Two draw latches hold a drone's fuselage to its wing at x 362, and this part ties their catches together under the wing's fairing, an oval (exponent 2.3) 78 mm to each side of the centreline and 78.5 mm up and down from z 142.2, with a 1 mm skin. Each catch lies outside on a flat that leans inward by 23 degrees and is held through the skin by two M2.5 × 10 screws, 6 mm apart lengthwise, at y ±60.3, z 194.9, its plate being 3 mm thick; a latch rail's head stops against the part at y ±59.3, z 190.6. Two upright 4 mm beams at y ±30 support it at z 207, each foot carries 100 N at 3 g, the skin may carry none of it, and 150 a year are needed.

The pull has to go from the catches to the beams without loading the skin, so the part is an arch with a foot under each catch. It is laser cut from 12 mm aluminium 6061-T6 plate. The seats lean with the catches and are then milled, drilled and tapped. After the catch plate and skin, each screw still has about 5.9 mm of thread.

The arch is 7 mm deep and clears the skin by 0.4 mm. From a foot to the beam's face the lever is about 27 mm: 2.7 N m on 98 mm³, or 28 MPa.

Slots 4.3 mm wide, open below, drop over the beams. Extra stock beside them leaves the arch's full depth above each slot. The lower end of each foot is cut square to its flat and is the hard stop for the rail.

The model, in FreeCAD:

```python
"""Fairing bow. Its x is the drone's y, its y is the drone's z, and its z runs along the drone's x from 362."""

import math
import FreeCAD as App
import Part
from FreeCAD import Vector

LEFT, RIGHT = -1, 1
SIDES = (LEFT, RIGHT)
SKIN = 1.0
BOND = 0.12  # glue line under a skin
GAP = 0.4  # between the arch and the skin
HULL = (  # x, half width, keel, crown
    (0, 0, 119, 119), (20, 31, 88, 151), (64, 53, 70, 177), (112, 65, 61, 192), (160, 72, 57, 202), (230, 77, 57, 211),
    (300, 78, 60, 217), (380, 78, 64, 221), (480, 78, 64, 221), (600, 71, 73, 215), (730, 60, 83, 203), (860, 49, 93, 190),
    (917, 43, 99, 185), (955, 36, 107, 180), (978, 31, 115, 178), (1000, 27, 122, 176), (1020, 25, 124, 174), (1045, 21, 128, 170))
HULL_FULLNESS = 2.3  # 2 would be an ellipse
LATCH_X = (362, 678)
LATCH_SEAM = 20
CATCH_SCREWS_X = 24.5
HARD_SEAT = 21
WING_X = 403
WING_Z = 185
CHORD = 232
NOSE_Z = 5
BEAM_Y = 30
BEAM_SLOT = 4.3
BOW_T = 12
BOW_DEEP = 7
BOW_SEAT_Z = (22, 7)
BOW_PITCH = 6
BOW_PAD = 28


def sin(angle):
    return math.sin(math.radians(angle))


def cos(angle):
    return math.cos(math.radians(angle))


def steps(start, end, count):
    return [start + (end - start) * k / count for k in range(count + 1)]


def faired(rows, at):
    """The values of a table at a station, on curves that pass through its rows and never overshoot them."""
    k = max(0, min(len(rows) - 2, sum(row[0] <= at for row in rows) - 1))
    span = rows[k + 1][0] - rows[k][0]
    t = (at - rows[k][0]) / span

    def slope(row, column):
        rates = [(rows[m + 1][column] - rows[m][column]) / (rows[m + 1][0] - rows[m][0]) for m in (row - 1, row) if 0 <= m < len(rows) - 1]
        return 2 * rates[0] * rates[-1] / (rates[0] + rates[-1]) if rates[0] * rates[-1] > 0 else 0

    return [blend(rows[k][c], rows[k + 1][c], span * slope(k, c), span * slope(k + 1, c), t) for c in range(1, len(rows[0]))]


def blend(a, b, rate_a, rate_b, t):
    return (1 + 2 * t) * (1 - t) ** 2 * a + t * (1 - t) ** 2 * rate_a + t * t * (3 - 2 * t) * b + t * t * (t - 1) * rate_b


def round_nosed(rows):
    """A table keyed by the root of the distance from its tip, so that the nose comes out round."""
    return tuple((math.sqrt(row[0] - rows[0][0]), *row[1:]) for row in rows)


def oval(angle, fullness):
    """Across and up on a unit section, at an angle from its crown."""
    radius = (abs(cos(angle)) ** fullness + abs(sin(angle)) ** fullness) ** (-1 / fullness)
    return radius * sin(angle), radius * cos(angle)


def hull(x, angle):
    half, keel, crown = faired(round_nosed(HULL), math.sqrt(max(x, 0)))
    across, up = oval(angle, HULL_FULLNESS)
    return Vector(x, half * across, (keel + crown) / 2 + (crown - keel) / 2 * up)


def inward(x, angle):
    along = hull(x + 0.01, angle) - hull(x - 0.01, angle)
    around = hull(x, angle + 1e-4) - hull(x, angle - 1e-4)
    return around.cross(along).normalize()


def under(x, angle, depth):
    """The point that lies a depth under the hull, in the plane of a station."""
    at = x - depth
    for _ in range(4):
        point = hull(at, angle) + inward(at, angle) * depth
        at += x - point.x
    return Vector(x, point.y, point.z)


def hull_angle(x, z):
    """The angle from the crown at which the fuselage's side has a height."""
    low, high = 0, 180
    for _ in range(30):
        middle = (low + high) / 2
        low, high = (middle, high) if hull(x, middle).z > z else (low, middle)
    return low


# parting of the centre wing and its fairing
RIM = App.Placement(Vector(WING_X, 0, WING_Z + NOSE_Z),
                    App.Rotation(Vector(0, 1, 0), math.degrees(math.atan2(NOSE_Z - SKIN, CHORD))))


def wing_latch_place(x):
    """A latch lies on a flat, a chord of the section, with its seam mark on the fairing's rim."""
    rim = RIM.multVec(Vector(x - WING_X, 0, 0)).z
    above, below = (hull_angle(x, z) for z in (rim + 9, rim - 37))
    top, bottom = hull(x, above), hull(x, below)
    up = (top - bottom).normalize()
    lengthwise = hull(x + 1, (above + below) / 2) - hull(x - 1, (above + below) / 2)
    origin = top + up * ((rim - top.z) / up.z - LATCH_SEAM)
    outward = up.cross(lengthwise).normalize()
    return App.Placement(origin, App.Rotation(up, outward.cross(up), outward, "ZXY"))


BOW_SCREWS = [(CATCH_SCREWS_X, k * BOW_PITCH / 2) for k in SIDES]


def station(x):
    """A frame: its x to the right, its y up."""
    return App.Placement(Vector(x, 0, 0), App.Rotation(Vector(0, 1, 0), Vector(0, 0, 1), Vector(1, 0, 0), "ZXY"))


def bow_foot(k):
    """The seat of the k-th bow's right catch, under the fairing's skin, in the frame of the bow."""
    return station(LATCH_X[k]).inverse() * wing_latch_place(LATCH_X[k]) * App.Placement(Vector(0, 0, -SKIN - BOND), App.Rotation())


def bow_outline(k):
    """The right half of an arch from one catch to the other; its foot has stock for its seat."""
    x, place = LATCH_X[k], wing_latch_place(LATCH_X[k])
    up = place.Rotation.multVec(Vector(1, 0, 0))

    def on_foot(high, out):
        return Vector(place.Base.y + up.y * high + up.z * out, place.Base.z + up.z * high - up.y * out, 0)

    def inside_hull(angle, depth):
        point = under(tight, angle, depth)
        return Vector(point.y, point.z, 0)

    tight = min(x - BOW_T / 2, x + BOW_T / 2, key=lambda at: hull(at, 0).z)
    shoulder = hull_angle(x, on_foot(BOW_PAD + 3, 0).y)
    outside, inside = ([inside_hull(angle, SKIN + GAP + depth) for angle in steps(0, shoulder, 8)] for depth in (0, BOW_DEEP))
    outer, inner = Part.BSplineCurve(), Part.BSplineCurve()
    outer.interpolate(outside)
    inner.interpolate(inside)
    foot = Part.makePolygon([outside[-1], on_foot(BOW_PAD, 0), on_foot(HARD_SEAT, 0),
                             on_foot(HARD_SEAT, -SKIN - BOW_DEEP - 1), inside[-1]])
    crown = Part.LineSegment(inside[0], outside[0])
    return Part.Face(Part.Wire([outer.toShape(), *foot.Edges, inner.toShape(), crown.toShape()]))


k = 0

# half the thickness of the right side, with its halving joint on the beam
seat = WING_Z + BOW_SEAT_Z[k]
side = bow_outline(k).extrude(Vector(0, 0, BOW_T / 2))
side = side.fuse(Part.makeBox(10, 8, BOW_T / 2, Vector(BEAM_Y - 5, seat - 3, 0)))
side = side.cut(Part.makeBox(BEAM_SLOT, 5, BOW_T / 2, Vector(BEAM_Y - BEAM_SLOT / 2, seat - 5, 0)))
side = side.fuse(side.mirror(Vector(0, 0, 0), Vector(0, 0, 1))).removeSplitter()

# seat and screw holes of the catch
foot = bow_foot(k).toMatrix()
side = side.cut(Part.makeBox(30, 30, 5, Vector(CATCH_SCREWS_X - 15, -15, 0)).transformed(foot))
for x, y in BOW_SCREWS:
    side = side.cut(Part.makeCylinder(2.5 / 2, BOW_DEEP + 3, Vector(x, y, -BOW_DEEP - 3)).transformed(foot))

result = side.fuse(side.mirror(Vector(0, 0, 0), Vector(1, 0, 0))).removeSplitter()
Part.show(result)
```
